Top of a small motor's rotor: it joins magnets, shaft and propeller at 29,000 rpm. Heights are in mm from its underside, which runs on a shim 3 across.

- Steel ring, 17 outside and 15.6 bore, bonded on with its top edge at -0.6.
- Twelve magnets inside the ring, each a 24 degree arc, tops at -1.3. They must be evenly spaced.
- Fixed coils below reach -0.5, within 5.9 of the axis. Their core, 13 across, reaches -1.1, and the bearing tube, 6.4 across, reaches -0.3.
- Shaft from below: 2.02 diameter up to 4.8, then tapering to 1.5 at 5.8.
- Propeller above: 5.03 bore, hub 5 to 7 thick, held by an M5 x 0.8 lock nut 5 high.
- Loads: 3 N lift, 36 mN m of torque, 35 N mm of bending.
- Air must leave the motor through it.
- Yearly need: 12,000.

Propeller and magnets have to run true to the shaft, so bell and propeller stud are one turning in 6061-T6. Drive torque then never crosses the shaft's press fit.

The shaft bore is reamed to 2.00 mm, which gives 0.02 mm of interference, and has a flat floor 5.8 mm deep that sets the shaft's position. The stud rises 12 mm above the propeller seat, for a 7 mm hub and the nut. Its lower 4.4 mm is plain, to centre the propeller; a groove 3.9 mm across then separates it from the thread. Bending of 35 N mm makes about 6 MPa in that groove, and the shaft bore ends 1.8 mm below it.

A spigot locates the ring. Twelve small teeth on it leave gaps of 24.8 degrees, so the magnets space themselves. Five milled vents let air out, with spokes between them that rise towards the hub.

CAD program (CadQuery, mm):

```python
"""Bell top. z = 0 is the motor's foot; the bell's underside, the brief's zero, lies at z = 10.8 (CEILING)."""

import math
import cadquery as cq

RELIEF_R = 0.8  # inside corners, for a 1.5 cutter
BELL_D, RING_BORE, RING_Z, RING_H = 17, 15.6, 3, 7.2
TUBE_TOP = 10.5
SHIM_T = 0.3
SHAFT_D = 2
SHAFT_BORE, SHAFT_REAMED, SHAFT_DRILL, BORE_LEAD = 5.8, 5.2, 1.9, 0.2  # the shaft is pressed home on the bore's flat floor
STATOR_D = 13
MAGNETS = 12
MAGNET_ARC = 24
COMB_H, COMB_GAP = 0.6, MAGNET_ARC + 0.8  # teeth on the bell's spigot space the magnets
BOND = 0.04  # play on the diameter of a bonded seat
SPIGOT_H, SPIGOT_BORE = 0.7, 14.2
RIM_H, CONE_TOP, SEAT_D, SEAT_Z = 0.8, 13.2, 8, 14
RING_TOP = RING_Z + RING_H
MAGNET_TOP = RING_TOP - SPIGOT_H
CEILING = TUBE_TOP + SHIM_T
VENTS, VENT_IN, VENT_OUT, VENT_ARC = 5, 4.4, 6.9, 48
STUD_D = 5
STUD_TOP = 26
STUD_RELIEF, RELIEF_Z = (3.9, 1.5), 18.4  # the nut clamps hubs from 4.5 thick


def polar(radius, degrees):
    return radius * math.cos(math.radians(degrees)), radius * math.sin(math.radians(degrees))


def vent():
    return (
        cq.Workplane("XY", origin=(0, 0, CEILING))
        .moveTo(*polar(VENT_IN, -VENT_ARC / 2))
        .lineTo(*polar(VENT_OUT, -VENT_ARC / 2))
        .threePointArc((VENT_OUT, 0), polar(VENT_OUT, VENT_ARC / 2))
        .lineTo(*polar(VENT_IN, VENT_ARC / 2))
        .threePointArc((VENT_IN, 0), polar(VENT_IN, -VENT_ARC / 2))
        .close()
        .extrude(SEAT_Z - CEILING)
        .edges("|Z")
        .fillet(RELIEF_R)
    )


spigot, foot, neck, relief_w = (RING_BORE - BOND) / 2, MAGNET_TOP - COMB_H, STUD_RELIEF[0] / 2, STUD_RELIEF[1]
bell = (
    cq.Workplane("XZ")
    .polyline([
        (0, CEILING), (SPIGOT_BORE / 2, CEILING), (SPIGOT_BORE / 2, foot), (spigot - 0.15, foot), (spigot, foot + 0.15),
        (spigot, RING_TOP), (BELL_D / 2, RING_TOP), (BELL_D / 2, RING_TOP + RIM_H), (BELL_D / 2 - 0.5, RING_TOP + RIM_H + 0.5), (SEAT_D / 2, CONE_TOP), (SEAT_D / 2, SEAT_Z),
        (STUD_D / 2, SEAT_Z), (STUD_D / 2, RELIEF_Z), (neck, RELIEF_Z), (neck, RELIEF_Z + relief_w), (STUD_D / 2, RELIEF_Z + relief_w),
        (STUD_D / 2, STUD_TOP - 0.5), (STUD_D / 2 - 0.5, STUD_TOP), (0, STUD_TOP),
    ])
    .close()
    .revolve(360, (0, 0, 0), (0, 1, 0))
    .copyWorkplane(cq.Workplane("YX", origin=(0, 0, CEILING)))
    .hole(SHAFT_DRILL, SHAFT_BORE)
    .copyWorkplane(cq.Workplane("YX", origin=(0, 0, CEILING)))
    .cskHole(SHAFT_D, SHAFT_D + 2 * BORE_LEAD, 90, SHAFT_REAMED)
)

gap = (
    cq.Workplane("XY", origin=(0, 0, foot))
    .polyline([polar(STATOR_D / 2, -COMB_GAP / 2), polar(BELL_D, -COMB_GAP / 2), polar(BELL_D, COMB_GAP / 2), polar(STATOR_D / 2, COMB_GAP / 2)])
    .close()
    .extrude(COMB_H)
)
for i in range(MAGNETS):
    bell = bell.cut(gap.rotate((0, 0, 0), (0, 0, 1), i * 360 / MAGNETS))

window = vent()
for i in range(VENTS):
    bell = bell.cut(window.rotate((0, 0, 0), (0, 0, 1), i * 360 / VENTS))

result = bell
```
